A 1.6 t machine station is craned by a lug at each top corner and lashed down on a lorry. This part stands beside each lug, stiffens it and takes the lashing.

- Datum: the corner post's outer front edge, at the level of the frame's top. The post is 50 mm square.
- The lug is a 10 mm plate on the post's front face, reaching from 60 mm below the datum to 62 mm above it. This part sits on the post's outer side face and meets the lug's back at a right angle.
- It takes a lashing shackle with a 14 mm pin, which must clear the frame's top.
- Lashing pull: 10 kN in the plane of the part.
- It must not stand higher than the lug.
- Outdoors, wet, knocked about.
- 160 a year.

The part has to join post and lug and offer one hole. A flat laser-cut plate serves post and lug. The hole sits in a second plate, the ear, which a short bar holds off the first. I use 10 mm S235, which welds readily to the post and matches the lug's thickness.

The first plate is 110 mm high and 50 mm wide, as wide as the post. The lower 60 mm lie against the post for welding. The upper 50 mm back up the lug and stay 12 mm below its top. Both outer corners are cut off.

The lashing hole is 16 mm, for the 14 mm pin. In the first plate it would fail a lashing that leads down to the lorry. Even with the hole 16 mm above the frame, the shackle's inner leg would lie over the post and the top rail behind it. With a 12 mm body and some 45 mm of inside length, it would meet the frame's top at about asin((16 - 6) / (45 + 6)) = 11° below level, and a steeper pull would lever it against the frame.

So the ear, 10 mm thick too, stands parallel to the first plate and 30 mm off its outer face. Between them is a 30 mm length of 40 × 20 mm flat bar. It lies level in the middle of the part's width, with its top at the frame's top, and is welded all round to both plates. The ear is 50 mm wide and 65 mm high, which leaves 5 mm beside and above the bar for the seam. It ends level with the lug's foot, because the side panel begins just below and must come off straight outward.

The hole is 18 mm below the bar and 22 mm above the ear's lower edge. There the shackle has a leg on each side of the ear, both clear of the frame, and its eye, some 28 mm across, turns 4 mm clear of the bar. It can follow a pull straight down, level along the machine or anywhere between.

The model is for the front right and back left corners. The other two take its mirror image, so 80 of each hand are welded a year, from the same three blanks.

At 10 kN the pin's bearing stress is 10,000 / (14 × 10) = 71 MPa, and the two ligaments beside the hole see about 10,000 / (2 × 17 × 10) = 29 MPa.

At 10 kN straight down, the bar's root bends with 10,000 × 35 / (40 × 20² / 6) = 131 MPa. At 10 kN level, it bends with 10,000 × 35 / (20 × 40² / 6) = 66 MPa and is twisted with 10,000 × 28 / (0.246 × 40 × 20²) = 71 MPa, to which shear adds 1.5 × 10,000 / (40 × 20) = 19 MPa, together at most √(66² + 3 × 90²) = 169 MPa, and the ear bends below the bar with 10,000 × 18 / (10 × 50² / 6) = 43 MPa. At 45° the bar's corners see (131 + 66) / √2 = 139 MPa. The pull straight down also prises the first plate's upright seams off post and lug. The plate is too limber to lean on its foot, so I let it lean on the post at the seams' lower ends, with 10,000 × 45 / (35 × 2 / 3) = 19.3 kN; on two seams of 35 mm with a 3.5 mm throat, that is 79 MPa on average and 158 MPa at their tops. Just below the bar's seam, 10 mm higher up, the plate then bends with 19,300 × 10 / (50 × 10² / 6) = 232 MPa. That is the most in the part, though the lug, which I left out of this sum, relieves it. S235 yields at 235 MPa. Below the hole, 14 mm of metal is left.

CAD program (OpenSCAD, mm):

```openscad
// Lug cheek with its lashing ear, for the front right corner; two of the four corners take the mirror image.
// x runs back from the post's front face, y up from the lug's foot, z out from the post's side; the frame's top is at y = 60.

$fn = 96;

TUBE = 50;
LUG_H = 122;
LUG_T = 10;
FRAME_TOP = 60;
BAR = [40, 20];  // flat bar between cheek and ear, its top level with the frame's
EAR_GAP = 30;  // the shackle's inner leg goes in the gap
EAR_H = 65;  // the ear ends at the lug's foot, clear of the side panel
LASHING_HOLE = 16;
LASHING_AT = [TUBE / 2, 22];  // in the ear
eps = 0.01;

module cheek() {
    linear_extrude(LUG_T)
        polygon([[0, 0], [30, 0], [TUBE, 25], [TUBE, 75], [22, LUG_H - 12], [0, LUG_H - 12]]);
}

// Runs eps into the cheek and the ear.
module bar() {
    translate([(TUBE - BAR[0]) / 2, FRAME_TOP - BAR[1], LUG_T - eps])
        cube([BAR[0], BAR[1], EAR_GAP + 2 * eps]);
}

module ear() {
    translate([0, 0, LUG_T + EAR_GAP])
        linear_extrude(LUG_T)
            difference() {
                square([TUBE, EAR_H]);
                translate(LASHING_AT) circle(d = LASHING_HOLE);
            }
}

union() {
    cheek();
    bar();
    ear();
}
```
